A spraying drone keeps its radio and flight controller on a flat plate under a moulded canopy, and this seal must stop rain and wash water from creeping across the plate to them. A canopy rib, 1.2 mm wide at its edge, follows an octagon whose sides lie 108 mm from the centre and whose corner faces lie 120 mm from it. With the canopy screwed down, the rib stops 3.4 mm above the plate, give or take 0.5 mm. The seal may occupy 102 to 116 mm from the centre at the sides, where electronics and slots border it, and 102 to 134 mm at the corner faces, between screw heads. The canopy comes off for repairs and goes back on the same seal. It works at 0 to 45 °C; 1,000 are needed a year.

The gap varies by 0.5 mm either way, so the seal has to be soft and thick compared with that. Closed-cell EPDM foam 5 mm thick is squeezed by 1.6 mm at the nominal gap, which is 32 %. Open-cell foam would soak up water and let it through. At the extremes it is squeezed by 1.1 to 2.1 mm, 22 to 42 %, so it always touches and is never crushed flat.

The ring is 8 mm wide and centred on the rib's path. That leaves 3.4 mm of foam on each side of the 1.2 mm rib for errors in sticking it down. Its sides run from 104 to 112 mm from the centre and its corner faces from 116 to 124 mm, inside the free band.

It is one closed ring, cut from flat sheet on a steel-rule die, so there is no joint to leak. All corners have an 8 mm radius, inside and out, which the bent rule can follow. The rib's corners still land well inside the foam.

The part in build123d (millimetres):

```python
"""Body seal."""

import math
from build123d import *

SEAL = (108, 120)
SEAL_W = 8
SEAL_T = 5


def outline(points, plane=Plane.XY, corner=0):
    with BuildSketch(plane) as flat:
        Polygon(*points, align=None)
        if corner:
            fillet(flat.vertices(), corner)
    return flat.sketch


def octagon(side, corner, grow=0):
    side, corner = side + grow, corner + grow
    cut = corner * math.sqrt(2) - side
    return [(side, -cut), (side, cut), (cut, side), (-cut, side), (-side, cut), (-side, -cut), (-cut, -side), (cut, -side)]


with BuildPart() as seal:
    with BuildSketch():
        add(outline(octagon(*SEAL, SEAL_W / 2), corner=SEAL_W))
        add(outline(octagon(*SEAL, -SEAL_W / 2), corner=SEAL_W), mode=Mode.SUBTRACT)
    extrude(amount=SEAL_T)

result = seal.part
```
